This beam carries the fixed blade and lever pivot of a 1 m hand shear; 1,000 a year, indoors. Measure x from the blade's pivot end, y forward from its cutting edge, and depth from its seat. The blade (1000 × 35 × 12 mm) has eight M8 screws from x = 55.5 at pitch 127, y = 20, on a line turned 0.19° rearward. The pivot is at x = 10, 58 deep: an 85 mm housing in front, a 94 mm cover behind, a 34 mm shaft collar between, three M6 screws (0, 120, 240°) and two 6 mm pins (60, 180°) at radius 33. An 8 mm locking pin enters 7.25 mm from behind at radius 66, at 315° and 263.8°. A lug that stops the lever both ways, 25 mm square and 20 mm thick, is welded on behind at radius 67.5, at 232°, with two sides along that radius. A stop block needs M6 threads at x = -45, y = 16 and 32. Legs bear underneath at x = 78 and 903. The blade presses down with 1,900 N, and the lever bends the beam with up to 590 N m; offcuts fall behind.

The pivot needs nuts in front and a clear face behind, so I take a channel with its flanges forward: 133 × 53 mm (132 high once milled), 10 mm wall, 1,053 long, in S235. Strength doesn't size it. 590 N m over a section modulus of about 74,000 mm³ is only 8 MPa. The height comes from the lug and the lower locking hole: they reach 71 and 70 mm under the pivot, which is itself 58 mm deep, so the web needs 129 mm.

No stock channel has this section: UPN 120 is too low, and UPN 140 has a 7 mm web, which the 8 mm deep locking holes would pierce. So I have the beam welded from strips cut from 10 mm S235 plate: a web 133 mm high and two plain flanges 43 mm wide against its front, joined in 5 mm deep grooves on the outside and ground flush. The grooves are bevelled into the web, because the last M8 thread comes within 0.9 mm of the joint. The lug is welded on too; the model below lacks it. The beam is straightened, then milled. One millimetre comes off the top for a true blade seat, which leaves 9 mm for the M8 threads and 4 mm of the upper weld. The web's rear face lies 2 mm in front of the edge, so the load runs almost straight down into it. Shallow seats, 0.5 mm deep and 88 and 104 mm across, make both sides of the web parallel round the 34 mm bore. The locking holes are 9 mm wide and blind, 8 mm deep in the 10 mm web. An M10 hole near the far end takes a plug screw.

The part in build123d (millimetres):

```python
"""Beam. A channel welded from 10 mm plate, with its flanges to the front; z = 0 is its underside, 132 below the blade's seat, and y points to the rear."""

from math import degrees
from build123d import *

def polar(length, angle):
    return Vector(length, 0).rotate(Axis.Z, angle)


M6, M8, M10, M16 = 6, 8, 10, 16
CLEAR = {M6: 6.6, M8: 8.4, M10: 11, M16: 17}
EDGE_Z = 750
LOWER_L = 1000
LOWER_T = 12
BLADE_SCREWS, LOWER_PITCH, LOWER_SCREW_Y = 8, 127, -20
LOWER_XS = [LOWER_L / 2 + LOWER_PITCH * (i - (BLADE_SCREWS - 1) / 2) for i in range(BLADE_SCREWS)]
GAP = 0.15
SET = 3.3
SKEW = degrees(SET / LOWER_L)
BEAM_L, BEAM_H, BEAM_W, BEAM_WALL = 1053, 132, 53, 10
SKIM = 1  # milled off the top flange
SPOT, SPOT_D, PAD_D = 0.5, 88, 104  # seats on the web: for the housing, and for the cover
WEB_Y = -2  # the lower edge overhangs the web
PLUG = Vector(983, EDGE_Z - 26)
BEAM_X, BEAM_TOP = LOWER_L - BEAM_L, EDGE_Z - LOWER_T
BEAM_Z = BEAM_TOP - BEAM_H
BLOCK_W = 16
BLOCK_SCREWS = (20.5, 36.5)
BLOCK_GAP = 0.25
BLOCK_X = BEAM_X + BLOCK_W / 2
PIVOT = Vector(10, EDGE_Z - 70)
UPPER_T = 9.6
REBATE = 5
ARM_FRONT = GAP + UPPER_T - REBATE
BLOCK_Y = ARM_FRONT - BLOCK_GAP
SWING = 51.2
BOLT_R, BOLT_AS = 33, (0, 120, 240)
PIN_D = 6
PIN_AS = (60, 180)
COLLAR_D = 34
LOCK_R = 66
LOCK_A = 315
LOCK_STROKE = 8
CATCH_D = 9
BOLTS, PINS = [polar(BOLT_R, a) for a in BOLT_AS], [polar(BOLT_R, a) for a in PIN_AS]
CATCHES = [polar(LOCK_R, LOCK_A - a) for a in (0, SWING)]
FLANGE_HOLES = {M8: [tuple(Vector(x, LOWER_SCREW_Y).rotate(Axis.Z, SKEW))[:2] for x in LOWER_XS], M6: [(BLOCK_X, BLOCK_Y - s) for s in BLOCK_SCREWS]}

with BuildPart() as beam:
    with BuildSketch(Plane.YZ.offset(BEAM_X)):
        with Locations((WEB_Y, 0)):
            Rectangle(BEAM_W, BEAM_H, align=(Align.MAX, Align.MIN))
        with Locations((WEB_Y - BEAM_WALL, BEAM_WALL)):
            Rectangle(BEAM_W, BEAM_H + SKIM - 2 * BEAM_WALL, align=(Align.MAX, Align.MIN), mode=Mode.SUBTRACT)
    extrude(amount=BEAM_L)
    for d, places in FLANGE_HOLES.items():
        with Locations([(x, y, BEAM_H) for x, y in places]):
            Hole(d / 2, BEAM_WALL)
    web = Plane((PIVOT.X, WEB_Y - BEAM_WALL / 2, PIVOT.Y - BEAM_Z), (1, 0, 0), (0, -1, 0))
    for side, places, d, depth in ((1, [(0, 0)], SPOT_D, SPOT), (-1, [(0, 0)], PAD_D, SPOT), (-1, CATCHES, CATCH_D, LOCK_STROKE)):
        with Locations(web.offset(side * BEAM_WALL / 2)), Locations(places):
            Cylinder(d / 2, 2 * depth, mode=Mode.SUBTRACT)
    with BuildSketch(web):
        for d, places in ((COLLAR_D, [(0, 0)]), (CLEAR[M6], BOLTS), (PIN_D, PINS), (M10, [PLUG - PIVOT])):
            with Locations(places):
                Circle(d / 2)
    extrude(amount=BEAM_WALL, both=True, mode=Mode.SUBTRACT)

result = beam.part
```
